Spray nozzles that hang under a drone get knocked by gates and crops. We want a joint in their stem that bends and springs back, so that the arm above is spared.

Take z 0 at the flange it hangs from. Above the joint is a fixed spigot, 16 mm across, from z 0 to -21, with a 3.4 mm cross hole at z -12. Below it is the stem, a 16 mm aluminium tube that starts at z -27 and has the same cross hole at z -39. The nozzle fork clamps on the stem from z -108 down.

About 200 g hangs on it, with tips at z -261. A 30° bend should pass on no more than 3 N m, and the stem must neither drop off nor turn. Sunlight, frost and crop chemicals; 3,000 a year.

A plain silicone tube is spring and joint in one. It stays flexible in frost and stands sunlight, and there is no hinge for residue to clog. It is pressed round a mandrel.

The bore is 15 mm, so it stretches by 1 mm over spigot and stem and grips both. Outside it is 22 mm. Only the 6 mm between spigot and stem is free to bend. With silicone at about 3 MPa, the section's stiffness is 27,000 N mm², so a 30° bend takes 27,000 × 0.52 / 6 = 2,340 N mm, or 2.3 N m, under the limit of 3.

The tube is 51 mm long and laps 24 mm down the stem. Grip alone could creep, so cross holes at z -12 and -39 take M3 screws through rubber and tube. They carry the weight and keep the nozzles from turning.

The last 6 mm tapers to 19 mm outside.

CAD program (FreeCAD, mm):

```python
"""Nozzle boot. The silicone root that lets the stem give way. The flange it hangs from, z 0 in the brief, is at z -28 here."""

import FreeCAD as App
import Part
from FreeCAD import Vector

CLEAR_3 = 3.4
POD_BOTTOM = -14
POD_COVER_H = 7
ADAPTER_Z = POD_BOTTOM - POD_COVER_H
ADAPTER_T = 7
STEM_D = 16
BOOT_D = 22
BOOT_BORE = 15
BOOT_END = -79
BOOT_SCREW_ZS = (-40, -67)


def section(profile):
    """The half section (r, z) of a round piece."""
    points = [Vector(r, 0, z) for r, z in profile]
    return Part.Face(Part.makePolygon(points + points[:1]))


def hole(at, along, d, depth):
    """A hole that is drilled after moulding, casting or sawing."""
    return Part.makeCylinder(d / 2, depth, at, along)


def cross_hole(z, across_d):
    return hole(Vector(across_d / 2 + 1, 0, z), Vector(-1, 0, 0), CLEAR_3, across_d + 2)


boot = section([
    (BOOT_BORE / 2, ADAPTER_Z - ADAPTER_T),
    (BOOT_D / 2, ADAPTER_Z - ADAPTER_T),
    (BOOT_D / 2, BOOT_END + 6),
    (STEM_D / 2 + 1.5, BOOT_END),
    (BOOT_BORE / 2, BOOT_END),
]).revolve(Vector(0, 0, 0), Vector(0, 0, 1), 360)
boot = boot.cut([cross_hole(z, BOOT_D) for z in BOOT_SCREW_ZS])

result = boot
Part.show(result)
```
